The robot's head needs a red window that glows across its face and along both cheeks. Twenty a year.

Seen from above, with x from the middle plane and y along the body (front negative), the head's outline runs from its tip at (0, -204.5) to (19.5, -196), then straight back to (19.5, -149.2), and the same on the other side. The window must lie flush with that outline. Its slot in the head is 12.45 mm high and open to the front, so the window is slid on from there and glued.

A 5 mm lamp points forward on the middle plane at half the window's height, its tip at y = -196.6. The head's core between the cheeks has to stay at least 30 mm wide. No load beyond handling; indoor light.

One piece can cover face and cheeks if it is a U seen from above, open at the back, so that it slides over the core. Its outside follows the head's outline exactly: 39 mm wide and 55.3 mm long.

A constant plan cut straight through is work for a laser. I take red acrylic sheet 12 mm thick, so the sheet's thickness is the window's height, with 0.45 mm left in the slot for fitting. Such sheet can be over 1 mm thicker or thinner than its name says, so I measure it first and cut only from sheet of 11.7 to 12.3 mm. The laser leaves the cut edges smooth, and the outer ones, which visitors see, need only be rubbed matt. No polishing and no mould for twenty pieces.

The wall is 3 mm. That leaves 33 mm between the cheeks for the core. The three inner corners in front are rounded at 2.7 mm, because acrylic cracks from sharp ones when the cheeks are spread.

The lamp can't make the window glow as asked: it shines through a 5.3 mm hole in the opaque core, so it lights a spot in the middle of the face and leaves the cheeks dark. I therefore ask the head's designer to put an LED strip in its place, at most 10 mm wide and 1.3 mm thick, with 120 LEDs a metre and a cutting mark after each. White will do, since the window is red. The strip runs round the core's front and cheeks in a recess 1.2 mm deep, with its three corners rounded at 3 mm so that the strip bends between LEDs. That leaves 30 mm of the core's 32.4 mm, and 0.2 mm between strip and window. Fourteen LEDs, 117 mm, reach to within 2 mm of the cheeks' rear ends, and the leads go back through the lamp's hole. Of the power board's designer I ask 24 V for the strip, through a resistor that holds it to 25 mA: 0.6 W, which the plastic bears.

I have the window's outer faces rubbed matt, not the inner ones. Out there, 3 mm further from the LEDs, the light of each has fanned out to about 8 mm, which is their spacing, and no scratches weaken the inner corners.

CAD program (CadQuery, mm):

```python
"""Visor."""

import cadquery as cq

HEAD_PLAN = [(0, -204.5), (19.5, -196), (19.5, -149.2)]
VISOR_T = 12
VISOR_WALL = 3
WINDOW_R = 2.7  # radius of the three inner corners in front


def mirrored_plan(points):
    outline = points + [(-x, y) for x, y in points[::-1] if x]
    return cq.Workplane("XY").polyline(outline).close()


(_, tip), (half, cheek), (_, rear) = HEAD_PLAN

window = (
    mirrored_plan([(0, tip), (half, cheek), (half, rear + 10)])
    .offset2D(-VISOR_WALL, "intersection")
    .extrude(VISOR_T)
    .edges("|Z and (not >Y)")
    .fillet(WINDOW_R)
)

# its outer faces are then rubbed matt, to spread the light of the LED strip behind it
visor = mirrored_plan(HEAD_PLAN).extrude(VISOR_T).cut(window)

result = visor
```
